- This wheel tilts a pair of cameras, driven by a steel worm, and must hold them still when the motor is off.
- Worm: module 0.8, one right-hand start, 12 mm pitch diameter, lead angle 3.8°, 22 mm above the wheel's axis.
- One motor turn must tilt the cameras by 9°.
- Shaft: 12 mm, with a flat 5 mm from its centre, from 4 to 10 mm to one side of the worm's axis.
- Room: from 10.5 mm on one side of the worm's axis to 10.5 mm on the other, and 18 mm radius below. Above, the teeth pass between the lower edges of the worm's housing, 4.5 mm to each side of the worm's axis and 16 mm above the wheel's.
- Torque: 0.9 N m at most. Travel: 75°, at up to 40° a second, greased.
- 100 a year.

Nine degrees a turn with a single-start worm means 360 / 9 = 40 teeth. At module 0.8 that makes a wheel of 32 mm pitch diameter, about 33.7 mm over the tips, inside the 18 mm radius.

Sliding is constant in a worm drive, so the wheel is phosphor bronze against the steel worm. It is turned, then hobbed with straight teeth set at the worm's 3.8° lead angle. They need no exact sideways position, unlike a throated wheel.

The tooth force is 0.9 / 0.016 = 56 N. Straight teeth touch the worm only near the middle of their face, so at the root the load has spread over about twice the tooth's 1.8 mm depth, or 3.6 mm. That bends a tooth with roughly 56 / (3.6 × 0.8 × 0.39) = 50 MPa, which bronze bears well. The teeth are thinned for 0.12 mm of backlash.

A hub of 20 mm diameter and 6 mm length sits over the shaft's flat, with an M3 set screw. The whole wheel is 14 mm long and ends 0.5 mm inside its room. The 8 mm face clears the worm's housing by 0.5 mm on each side.

The model, in CadQuery:

```python
"""Worm wheel. Module 0.8, 40 teeth, at the worm's lead angle.
The wheel's axis is z here; the worm's axis lies in the plane z = 0, and the hub points to +z."""

import math
import cadquery as cq

BREAK = 0.3
TILT_BEARING = (12, 21, 5)
GEAR_MODULE, GEAR_TEETH, GEAR_W, GEAR_HUB, BACKLASH = 0.8, 40, 8, (20, 6), 0.12
WORM_D = 12


def sin(a):
    return math.sin(math.radians(a))


def cos(a):
    return math.cos(math.radians(a))


def tan(a):
    return math.tan(math.radians(a))


WORM_ANGLE = math.degrees(math.atan(GEAR_MODULE / WORM_D))
GEAR_R = GEAR_MODULE * GEAR_TEETH / 2 / cos(WORM_ANGLE)
GEAR_GRUB = (GEAR_HUB[0] / 2, 0, (GEAR_W + GEAR_HUB[1]) / 2)


def gear_section(turn, z):
    """Involute teeth of 20 degrees, with a tooth on +x before the turn."""
    base, tip, root = GEAR_R * cos(20), GEAR_R + GEAR_MODULE, GEAR_R - 1.25 * GEAR_MODULE

    def involute(r):
        return math.degrees(math.sqrt(max(r * r / base / base - 1, 0)) - math.acos(min(base / r, 1)))

    def flank(middle, side):
        half = 90 / GEAR_TEETH - math.degrees(BACKLASH / 2 / GEAR_R) + involute(GEAR_R)
        return [(r * cos(a), r * sin(a)) for r in (root, GEAR_R - 0.2 * GEAR_MODULE, tip) for a in [middle + side * (half - involute(r))]]

    step = 360 / GEAR_TEETH
    section = cq.Workplane("XY", origin=(0, 0, z)).moveTo(*flank(turn, -1)[0])
    for k in range(GEAR_TEETH):
        rise, fall, following = flank(turn + k * step, -1), flank(turn + k * step, 1), flank(turn + (k + 1) * step, -1)
        section = (
            section.threePointArc(rise[1], rise[2])
            .lineTo(*fall[2])
            .threePointArc(fall[1], fall[0])
            .lineTo(*following[0])
        )
    return section.close().val()


twist = math.degrees(GEAR_W / 2 * tan(WORM_ANGLE) / GEAR_R)
teeth = cq.Solid.makeLoft([gear_section(s * twist, s * GEAR_W / 2) for s in (-1, 1)], True)
hub = cq.Workplane("XY", origin=(0, 0, GEAR_W / 2)).circle(GEAR_HUB[0] / 2).extrude(GEAR_HUB[1])
grub = cq.Workplane("YZ", origin=GEAR_GRUB).circle(3 / 2).extrude(-GEAR_HUB[0] / 2)

# Both ends of the bore, inside the hub's outline
bore_ends = cq.selectors.BoxSelector(
    (-TILT_BEARING[0] / 2 - 1, -TILT_BEARING[0] / 2 - 1, -GEAR_W / 2 - 1),
    (TILT_BEARING[0] / 2 + 1, TILT_BEARING[0] / 2 + 1, GEAR_W / 2 + GEAR_HUB[1] + 1),
    boundingbox=True,
)

result = (
    cq.Workplane(obj=teeth)
    .union(hub)
    .faces(">Z")
    .workplane(origin=(0, 0, 0))
    .hole(TILT_BEARING[0])
    .edges("%CIRCLE")
    .edges(bore_ends)
    .chamfer(BREAK)
    .cut(grub)
)
```
